A guide block slid off its rail would drop its 6 mm balls; this bar, one in each leg, keeps two rows in and leads them into the turns at both ends. Measure x from the rail's centre plane, height from midway between the rows and length from the middle of the 79 mm steel body. The balls run at x 13.5, heights ±5, then turn outward on a 6.15 mm radius; the raceways' outer lips lie at x 13.4, heights ±8.2. The body's wall at x 13.4 has a dovetail groove, 1.4 mm at the neck, 1.1 mm deep, with 30 degree flanks. The rail's waist comes to x 10 over heights ±3.75. Each end cap leaves room to 10 mm beyond the steel, and a 1.8 mm square hole at x 12.3 that ends at 12.5 mm. Temperatures reach 80 °C, and 100,000 are needed a year.

The bar must hold balls back without touching rail or loaded balls, so everything follows from the gap to the raceway's lip. Wings 6.6 mm high over both rows leave just under 5.6 mm, less than a ball.

- Its face at x 10.4 clears the rail by 0.4 mm. The ball grooves have a radius of 3.2 mm, which clears the balls by 0.2 mm.
- A dovetail key 78 mm long holds it to the steel all along, so the thin bar can't bow into the rail.
- Beyond the steel the grooves curve outward with the turn. The wings end in ramps that lift the balls out of the raceway.
- Tenons 1.6 mm square carry the ends. Acetal outgrows steel by about 0.0001 × 103 × 60 = 0.6 mm at 80 °C, 0.3 mm an end; each end has 0.5 mm.

It is injection moulded in acetal for low friction, parted along its middle plane, with the gate sunk in the key's back.

The part in CadQuery (millimetres):

```python
"""Retainer. The bar between the two rows of the right leg; z = 0 lies midway between them. Its wings run on into the turns and lift the balls off the rail."""

from math import radians, sqrt, tan
import cadquery as cq

FIT, LEAD_IN = 0.1, 0.3
GATE_POCKET, GATE_ROOM = 2.5, 0.7  # a pocket that sinks the stub of a gate: its width, and its depth from the floor of the steel's groove (0.4 into the key)
RAIL_WAIST = 20
PASSAGE = 6.4
ROW_X, RETURN_X, ROW_Z, ROW_PITCH = 13.5, 25.8, 10.5, 10
ROWS = (ROW_Z - ROW_PITCH / 2, ROW_Z + ROW_PITCH / 2)
TURN_R = (RETURN_X - ROW_X) / 2
LENGTH = 79
WALL_X = 13.4
RETAINER_GROOVE = (1.4, 1.1)
DOVETAIL, KEY_AIR = 30, 0.3
RAIL_GAP = 0.4
TONGUE_L, TONGUE_TIP, RAMP_L = 9.5, 2, 3.7
RETAINER_X, WING_TIP, TENON_X, TENON, TENON_L = RAIL_WAIST / 2 + RAIL_GAP, 0.4, 12.3, 1.6, 2.5
WING = ROW_PITCH / 2 - sqrt((PASSAGE / 2) ** 2 - (ROW_X - RETAINER_X - WING_TIP) ** 2)
END_PLAY = 0.5  # at each end of a key or tongue, which grows 0.3 at 80 C
SIDES = (1, -1)


def both_sides(half):
    """A closed outline from its right half, given from bottom to top."""
    return [*half, *[(-x, y) for x, y in reversed(half)]]


def dovetail_key(neck, depth, play):
    """The outline of the key that lies in a dovetail groove with this play a side."""
    half, high = neck / 2 - play, depth - KEY_AIR
    return both_sides([(half, 0), (half + high * tan(radians(DOVETAIL)), high)])


ramp, end = LENGTH / 2 + RAMP_L, LENGTH / 2 + TONGUE_L
bar = (
    cq.Workplane("YZ", origin=(RETAINER_X, 0, 0))
    .polyline(both_sides([(ramp, -WING), (end, -TONGUE_TIP / 2), (end, TONGUE_TIP / 2), (ramp, WING)]))
    .close()
    .extrude(WALL_X - RETAINER_X)
)
for z in ROWS:
    row = cq.Workplane("XZ", origin=(ROW_X, 0, z - ROW_Z)).circle(PASSAGE / 2).extrude(LENGTH / 2, both=True)
    bar = bar.cut(row)
    for way in SIDES:
        turn = (
            cq.Workplane("XZ", origin=(ROW_X, way * LENGTH / 2, z - ROW_Z))
            .circle(PASSAGE / 2)
            .revolve(90, (TURN_R, 0), (TURN_R, -way))
        )
        bar = bar.cut(turn)

tenons = cq.Workplane("XY").box(TENON, 2 * (end + TENON_L), TENON).translate((TENON_X, 0, 0))
bar = bar.union(tenons).faces("<Y or >Y").edges().chamfer(LEAD_IN)

key = (
    cq.Workplane("ZX", origin=(WALL_X, 0, 0))
    .polyline(dovetail_key(*RETAINER_GROOVE, play=FIT))
    .close()
    .extrude(LENGTH / 2 - END_PLAY, both=True)
)
gate_pocket = (
    cq.Workplane("XY")
    .box(2 * GATE_ROOM, GATE_POCKET, ROW_PITCH)
    .translate((WALL_X + RETAINER_GROOVE[1], 0, 0))
)

result = bar.union(key).cut(gate_pocket)
```
